When a tracked underwater robot backs up, its stern meets walls and rubble. Behind each rear corner, machinery stands between two upright steel plates and needs a bumper. The plates' faces that take it are 465 mm apart and look away from each other. Each has two M10 threads, 85 mm ahead of the plate's rear edge, at 760 and 910 mm above the floor. A sheet-metal cover hangs over the stern; its lower edge is 962 mm up and 90 mm behind the plates. The platform below is at 628 mm. The bumper should take a 3 kN push at its middle without a lasting dent, and be quick to change after a harder one. Four a year, in fresh water.

A bumper that will be dented now and then should be cheap and bolted on: one strip of 6 mm S355, laser-cut, folded twice into a U and painted. Its legs stand 465 mm apart and straddle the two plates, each held by two M10 screws.

The back is 248 mm high. Taken as freely supported, it bends at 3,000 × 465/4 = 349 N·m under the 3 kN push, which is 234 MPa in a modulus of 1,488 mm³, under the 355 of the steel.

Overall depth is 270 mm. The screw holes lie 180 mm ahead of the back's outer face, which sets the back just behind the cover's lower edge, so the steel touches first. The top edge stops 4 mm below the cover. Underneath, 82 mm stay open above the platform for silt to wash out. The legs' free corners are rounded to 60 mm, and the bends to 10 mm inside, so that ropes slip off.

The model, in CadQuery:

```python
"""Guard. A U that stands on z = 0, 710 mm above the floor, its back's inside face on y = 0, 89 mm behind the plates.

GUARD_REAR and GUARD_SCREW_Y count from a line 1325 mm ahead of the plates' rear edges."""

import cadquery as cq

CLEAR = {4: 4.5, 5: 5.5, 6: 6.6, 8: 9, 10: 11, 12: 13.5, 16: 17.5, 20: 22}
PANEL_X = 680
PANEL_T = 10
CHEEK_X = 225
COVER_X = PANEL_X + PANEL_T
GUARD_T, GUARD_R, GUARD_REAR, GUARD_L, GUARD_ZS = 6, 10, -1420, 270, (710, 958)
GUARD_SCREW_Y, GUARD_SCREW_ZS, GUARD_CORNER = -1240, (760, 910), 60

GUARD_W = COVER_X - CHEEK_X  # between its legs

t, r, high = GUARD_T, GUARD_R, GUARD_ZS[1] - GUARD_ZS[0]
screws = GUARD_SCREW_Y - GUARD_REAR - t

inside = (
    cq.Workplane("XY")
    .box(GUARD_W, GUARD_L, high, centered=(True, False, False))
    .edges("|Z and <Y")
    .fillet(r)
)
holes = (
    cq.Workplane("YZ")
    .pushPoints([(screws, z - GUARD_ZS[0]) for z in GUARD_SCREW_ZS])
    .circle(CLEAR[10] / 2)
    .extrude(GUARD_W, both=True)
)
guard = (
    cq.Workplane("XY", origin=(0, -t, 0))
    .box(GUARD_W + 2 * t, GUARD_L, high, centered=(True, False, False))
    .edges("|Z and <Y")
    .fillet(r + t)
    .cut(inside)
    .edges("|X and >Y")
    .fillet(GUARD_CORNER)
    .cut(holes)
)

result = guard
```
